Job: carry a belt pulley on the outer side of a robot's tilt reducer, and turn the reducer's input with it.

All positions are from the reducer's mounting face, along the axis:
- Reducer input: 22 mm keyed bore from a web at 14 to its end at 73. An M6 screw passes through the web from the far side.
- Pulley: 22 mm keyed bore, 25 wide, from 75.5 to 100.5; pitch diameter 91.7. A washer and an M6 screw, tightened to 7 kN, hold it from outside.
- Both keys are 6 × 6 × 20.
- The shaft has no bearing of its own; the input's bearings carry it.
- Torque 42 N m peak, reversing, at up to 1,760 rpm.
- The pulley must come off with the reducer in place.
- 300 a year.

The two bores fix 22 mm at both ends; what remains is to hold two hubs on one short shaft without play. Both seats are ground 0.02 mm under size, so they slide together by hand. Screws then draw everything tight.

The inner end, at 14, is pulled against the input's web. A collar, 28 across, stands between 74 and 75.5. It clears the input by 1 mm, so only the web locates the shaft, and the pulley is clamped against the collar's other side: 7000 N / 236 mm² = 30 MPa. The outer end stops at 100, half a millimetre inside the pulley, so the washer bears on the hub.

Keyways, 3.5 deep, are centred at 44 and 88. Through the 18.5 mm left beside them, 42 N m makes 34 MPa of shear. 42CrMo4, bought heat-treated, takes this reversing load and needs no hardening afterwards. Both ends are tapped M6.

CAD program (CadQuery, mm):

```python
"""Pulley shaft."""

import cadquery as cq

LEAD_IN = 0.8  # chamfer on pilots, seats and shaft ends
PLAY = 0.04

PITCH = 1
TAP_DRILL = 5

# The shaft's diameter and its DIN 6885 A key
KEY_SHAFT = 22
KEY_WIDTH = 6
KEY_HEIGHT = 6
KEY_LENGTH = 20
KEY_SUNK = 3.5  # depth of the keyway in the shaft
KEY_SCREW = 6  # thread in the shaft's end
NIP = 0.5  # a shaft ends so far inside its hub, so that the washer clamps

TILT_UNIT_LENGTH = 74
INPUT_WEB = (8, 14)
TILT_Y = 82
BELT_AT = 170
PULLEY_WIDTH = 25

HUB_SEAT, PULLEY_END = KEY_SHAFT - PLAY / 2, BELT_AT + PULLEY_WIDTH / 2

# A wrist shaft, keyed and tapped at both ends: its start, each step's diameter and end, and the middles of its keys
start = INPUT_WEB[1]
steps = [
    (HUB_SEAT, TILT_UNIT_LENGTH),
    (28, PULLEY_END - PULLEY_WIDTH - TILT_Y),
    (HUB_SEAT, PULLEY_END - NIP - TILT_Y),
]
keys = (44, BELT_AT - TILT_Y)
end = steps[-1][1]

points, low = [(0, start)], start
for d, high in steps:
    points += [(d / 2, low), (d / 2, high)]
    low = high
points.append((0, end))

shaft = (
    cq.Workplane("XZ")
    .polyline(points)
    .close()
    .revolve(360, (0, 0), (0, 1))
    .faces("<Z or >Z")
    .edges()
    .chamfer(LEAD_IN)
)

# Threaded holes in both ends
thread = 2 * KEY_SCREW + 4
depth = thread + 3 * PITCH  # to the end of the full diameter
tapped = (
    cq.Workplane("XZ")
    .polyline([
        (0, 0),
        (KEY_SCREW / 2, 0),
        (KEY_SCREW / 2, thread),
        (TAP_DRILL / 2, thread),
        (TAP_DRILL / 2, depth),
        (0, depth + 0.3 * TAP_DRILL),
    ])
    .close()
    .revolve(360, (0, 0), (0, 1))
)
shaft = shaft.cut(tapped.translate((0, 0, start)))
shaft = shaft.cut(tapped.rotate((0, 0, 0), (1, 0, 0), 180).translate((0, 0, end)))

# Keyways on the shaft's +x side
keyways = (
    cq.Workplane("YZ", origin=(KEY_SHAFT / 2 - KEY_SUNK, 0, 0))
    .pushPoints([(0, at) for at in keys])
    .slot2D(KEY_LENGTH, KEY_WIDTH, 90)
    .extrude(KEY_HEIGHT)
)

result = shaft.cut(keyways)
```
